A rigid cuff in front of the shin pushes an exoskeleton wearer's lower leg with up to 577 N, and something soft has to lie between them. The cuff is a part cylinder of 68 mm inner radius, 120 mm tall and wrapping 92 degrees, with four screw heads flush in its inner face; calves up to 124 mm across must still fit. It touches skin or trousers, gets sweaty and is changed between patients, and 100 a year go into new machines.

A calf of 124 mm has a radius of 62, which leaves exactly 6 mm inside the cuff, so the pad is 6 mm of foam. Spread over its projected area of about 96 x 124 mm, 577 N come to some 48 kPa. That is firm, but it lasts only for moments of peak torque. The foam must be a closed-cell one, such as EVA: a soft open-cell foam would be pressed flat, and would soak up the sweat.

The cuff's bare rims would mark the skin first, so the pad stands 2 mm over them all round. That makes it 124 mm tall and about 108 mm long, measured along the middle of its thickness. It also covers the screw heads without any cut-outs.

Foam this thin bends to the cuff by itself, so a plain rectangle cut flat from the roll is enough, with nothing to mould. It is held by removable double-sided tape, and peels off for the next patient, who gets a new one. This tape is only some 0.2 mm thick, and the foam gives by that much. Hook and loop tape would take about 2.5 mm, and calves of more than 119 mm would no longer fit.

CAD program (CadQuery, mm):

```python
"""Shin pad."""

import math
import cadquery as cq

CUFF_WALL = 4
CUFF_PAD = 6
PAD_LIP = 2
SHANK_CUFF = dict(r=72, x=(100, 220), rims=(-40, 52))


def arc_angle(length, radius):
    return math.degrees(length / radius)


def cuff_pad_path(cuff):
    """The pad stands over all the shell's rims."""
    r = cuff["r"] - CUFF_WALL - CUFF_PAD / 2
    return r, cuff["rims"][1] - cuff["rims"][0] + 2 * arc_angle(PAD_LIP, r)


def cuff_pad_width(cuff):
    return cuff["x"][1] - cuff["x"][0] + 2 * PAD_LIP


r, angle = cuff_pad_path(SHANK_CUFF)
thickness = CUFF_PAD
width = cuff_pad_width(SHANK_CUFF)


def bend_point(radius, degrees):
    """A point on the bend, which starts at the origin along X and turns about (0, r)."""
    a = math.radians(degrees)
    return radius * math.sin(a), r - radius * math.cos(a)


inner = r - thickness / 2
outer = r + thickness / 2

result = (
    cq.Workplane("XY")
    .workplane(offset=-width / 2)
    .moveTo(*bend_point(inner, 0))
    .threePointArc(bend_point(inner, angle / 2), bend_point(inner, angle))
    .lineTo(*bend_point(outer, angle))
    .threePointArc(bend_point(outer, angle / 2), bend_point(outer, 0))
    .close()
    .extrude(width)
)
```
